One side of a robot's shoulder is driven; this part is the pivot on the other side, and all the arm's cables pass through it. 3,000 a year.

Measure inward from the outer face of the arm's side. The arm offers a 90.5 mm bore through 9 mm of aluminium, a faced ring 107 across, and six M4 threads on a 98 mm circle. A lip seal for a 90 mm shaft sits at 11 to 15 mm, and a ball bearing of 90 mm bore at 15 to 28 mm. The cables and their tie need a clear radius of 39.5 mm.

When the arm drives into its end stop, the bearing loads the pivot with 5.2 kN. Coolant reaches the seal. The pivot must come out again from outside, years later. A cable guide is then fixed to its outer face by two M4 screws, opposite each other on the same 98 mm circle.

A flanged tube does it, turned from hollow C45 bar and nickel-plated against coolant at the seal.

The bore is 82 mm, which clears the cables by 1.5 mm all round. The journal is 89.98 mm: it slides into the bearing, so it can be withdrawn. It runs 28 mm deep, to the bearing's far side. A larger pilot, 90.42 mm, centres it in the arm.

The 4 mm wall is ample. At the arm's inner face the stop load bends it with 5,200 N × 12.5 mm = 65 N m, and 65,000 / 22,200 mm³ is 3 MPa.

The flange, 106 × 4 mm, has six clearance holes. Two M4 threads between them face plain metal on the arm, so screws driven in there jack the stub out. In service the same threads hold the cable guide.

The part in CadQuery (millimetres):

```python
"""Shoulder stub. z = 0 is the outer face of the arm's side, and inward is -z. DRUM_HALF, ARM_INNER and ARM_HUB are measured from the robot's middle."""

import cadquery as cq

LEAD_IN = 0.5
PLAY = 0.04  # comes off the pilot's radius
SLIDE = 0.02  # comes off the diameter of the g5 journal, which slides into the bearing
CLEARANCE = {3: 3.4, 4: 4.5, 5: 5.5, 6: 6.6, 8: 9, 10: 11}

# bore, outer diameter, width
SHOULDER_BEARING = (90, 115, 13)
SHOULDER_SEAL = (90, 115, 4)
DRUM_HALF = 66
ARM_INNER = 68
ARM_HUB = 77
STUB_FLANGE = 4
STUB_WALL = 4
STUB_STEP = 0.5


def stub_section(bearing, seal):
    """Carries the support bearing and lets the harness through."""
    r, end = bearing[0] / 2, DRUM_HALF - seal[2] - bearing[2] - ARM_HUB
    seat, pilot, step = r - SLIDE / 2, r + STUB_STEP / 2 - PLAY, ARM_INNER - ARM_HUB
    inner, outer = r - STUB_WALL, r + 8
    return [
        (inner, end + 1), (inner + 1, end),
        (seat - 1, end), (seat, end + 1),
        (seat, step), (pilot, step + 1), (pilot, 0),
        (outer - LEAD_IN, 0), (outer, LEAD_IN),
        (outer, STUB_FLANGE - LEAD_IN), (outer - LEAD_IN, STUB_FLANGE),
        (inner + 1, STUB_FLANGE), (inner, STUB_FLANGE - 1),
    ]


def stub_holes(bearing):
    """The bolt circle, and two threads that jack the stub out. In service they hold the cable guide."""
    radius = (bearing[0] + 8) / 2
    bolts = cq.Workplane("XY").polarArray(radius, 30, 360, 6).circle(CLEARANCE[4] / 2).extrude(STUB_FLANGE)
    threads = cq.Workplane("XY").pushPoints([(radius, 0), (-radius, 0)]).circle(4 / 2).extrude(STUB_FLANGE)
    return bolts, threads


bolts, threads = stub_holes(SHOULDER_BEARING)
result = (
    cq.Workplane("XZ")
    .polyline(stub_section(SHOULDER_BEARING, SHOULDER_SEAL))
    .close()
    .revolve(360, (0, 0, 0), (0, 1, 0))
    .cut(bolts)
    .cut(threads)
)
```
